- Passes the lift of a powered leg frame into the back of the thigh. The wearer steps in from the front and inner side.
- Thigh: 170 mm across, on 8 mm of foam that gives a little.
- Mount: a flat face 31 mm wide on the outer side, turned 18 degrees from fore and aft. It carries five M4 threads, 25 mm apart, 7 mm in front of the tube's line.
- The tube's axis lies 23.5 mm outside that face, 132 mm outboard of the thigh's centre and 29 mm in front of it.
- Two 25 mm straps, each held by a small plate with two screws 36 mm apart.
- Load: 748 N, straight backwards.
- One for each leg, 20 a year; no forming dies.
- Weight on the leg is to be kept low.

The cuff is a hook, held at one side and pulled at its back. At the mount's rear edge the lever is 105 mm, so it bends by 78 N m. A sheet 125 mm tall and 5 thick then sees 150 MPa, which calls for a strong alloy: 7075-T6. It is laser cut and rolled to an inner radius of 88 mm, gently enough for hard sheet. Bending fades towards the back, so 16 windows of 25 x 18 mm lighten it there. They stop 29 degrees outwards of straight behind, where 33 N m on the remaining 53 mm of height again makes about 150 MPa. The inner end is a short flat that tapers to 58 mm and leaves the inner side open for the thigh. The strap holes are tapped M4 and mirrored top to bottom, so one piece, turned over, fits either leg. Paint finishes it.

CAD program (CadQuery, mm):

```python
"""Thigh cuff."""

import math
import cadquery as cq

OUTER, INNER = (-1, 1)
PAD_T = 8
THIGH_SEAT = 80
THIGH_SHEET = 5
MOUNT_BOLTS_AT = -7
CUFF_SPLAY, CUFF_LAP, CUFF_CORNER = 18, 14, 6
INNER_SPLAY, INNER_FLAT, INNER_TIP = 40, 26, 58  # the inner side is short and open
ANCHOR_PITCH = 36
ANCHOR_SLANT = 38
M4_CLEAR = 4.5
WINDOW_SHEETS, WINDOW_TIE, WINDOW_CORNER, WINDOWS_FROM = 5, 6, 4, 46  # the first begins so many degrees inwards from straight behind
THIGH_WINDOWS = (4, 4, 18)


def upright_screws(along):
    return [(along, ANCHOR_PITCH / 2), (along, -ANCHOR_PITCH / 2)]


def slanted_screws(along):
    return [(along, ANCHOR_PITCH * math.sin(math.radians(ANCHOR_SLANT))), (along + ANCHOR_PITCH * math.cos(math.radians(ANCHOR_SLANT)), 0)]


THIGH_RADIUS = THIGH_SEAT + PAD_T + THIGH_SHEET
THIGH_FLAT = 68
THIGH_HEIGHT = 125
THIGH_BOLTS = 5  # how many hold it
THIGH_SCREWS = slanted_screws(36)  # of the outer anchor, along the flat from the tube and up from the middle
INNER_SCREWS = upright_screws(12)  # from the tip
M4_D = 4


def cuff_flat(which):
    """The outer face of a flat, in the cuff's own frame; x runs backwards, from the tube or from the inner tip."""
    splay, length = (math.radians(CUFF_SPLAY), THIGH_FLAT) if which == OUTER else (math.radians(INNER_SPLAY), INNER_FLAT)
    back = cq.Vector(math.cos(splay), -which * math.sin(splay), 0)
    out = cq.Vector(math.sin(splay), which * math.cos(splay), 0)
    return cq.Plane(origin=out * THIGH_RADIUS - back * length, xDir=back, normal=out)


def on_flat(which, along, out=0.0):
    point = cuff_flat(which).toWorldCoords((along, 0, out))
    return point.x, point.y


def mount_bolts():
    return [(MOUNT_BOLTS_AT, THIGH_HEIGHT * ((k + 0.5) / THIGH_BOLTS - 0.5)) for k in range(THIGH_BOLTS)]


def anchor_holes(which):
    """The cuff is turned over for the right leg, and has the holes for both."""
    screws = THIGH_SCREWS if which == OUTER else INNER_SCREWS
    return sorted({(along, side * up) for along, up in screws for side in (-1, 1)})


def make_shell(thickness, bolt_hole, anchor_hole):
    """A rolled J with a flat at each end."""
    half = THIGH_HEIGHT / 2
    shell = (
        cq.Workplane("XY")
        .moveTo(*on_flat(OUTER, -CUFF_LAP))
        .lineTo(*on_flat(OUTER, THIGH_FLAT))
        .threePointArc((THIGH_RADIUS, 0), on_flat(INNER, INNER_FLAT))
        .lineTo(*on_flat(INNER, 0))
        .lineTo(*on_flat(INNER, 0, -thickness))
        .lineTo(*on_flat(INNER, INNER_FLAT, -thickness))
        .threePointArc((THIGH_RADIUS - thickness, 0), on_flat(OUTER, THIGH_FLAT, -thickness))
        .lineTo(*on_flat(OUTER, -CUFF_LAP, -thickness))
        .close()
        .extrude(half, both=True)
    )
    for way in (1, -1):
        shell = shell.cut(
            cq.Workplane(cuff_flat(INNER))
            .workplane(offset=-thickness / 2)
            .polyline([(0, way * INNER_TIP / 2), (INNER_FLAT, way * half), (0, way * half)])
            .close()
            .extrude(thickness, both=True)
        )

    start = cq.selectors.NearestToPointSelector((*on_flat(OUTER, -CUFF_LAP, -thickness / 2), 0))
    tip = cq.selectors.NearestToPointSelector((*on_flat(INNER, 0, -thickness / 2), 0))
    shell = shell.faces(start + tip).edges("#Z").fillet(CUFF_CORNER)

    bolts = cq.Workplane(cuff_flat(OUTER)).pushPoints(mount_bolts()).circle(bolt_hole / 2).extrude(-(thickness + 1))
    shell = shell.cut(bolts)
    for which in (OUTER, INNER):
        screws = cq.Workplane(cuff_flat(which)).pushPoints(anchor_holes(which)).circle(anchor_hole / 2).extrude(-(thickness + 1))
        shell = shell.cut(screws)
    return shell


def cuff_arc(length):
    """The angle that this length of the flat takes, once it is rolled."""
    return math.degrees(length / (THIGH_RADIUS - THIGH_SHEET / 2))


def cuff_windows():
    """The angle and height of each one's middle."""
    long, (columns, rows, _) = WINDOW_SHEETS * THIGH_SHEET, THIGH_WINDOWS
    return [(WINDOWS_FROM - cuff_arc(long / 2 + i * (long + WINDOW_TIE)), THIGH_HEIGHT * ((j + 0.5) / rows - 0.5)) for i in range(columns) for j in range(rows)]


arc = cuff_arc(WINDOW_SHEETS * THIGH_SHEET)
middle = THIGH_RADIUS - THIGH_SHEET / 2
window = (
    cq.Workplane("XZ")
    .center(middle, 0)
    .rect(2 * THIGH_SHEET, THIGH_WINDOWS[2])
    .revolve(arc, (-middle, 0, 0), (-middle, 1, 0))
    .edges("%LINE and #Z")
    .fillet(WINDOW_CORNER)
    .rotate((0, 0, 0), (0, 0, 1), -arc / 2)
)

shell = make_shell(THIGH_SHEET, M4_CLEAR, M4_D)
for angle, up in cuff_windows():
    shell = shell.cut(window.rotate((0, 0, 0), (0, 0, 1), angle).translate((0, 0, up)))

result = shell
```
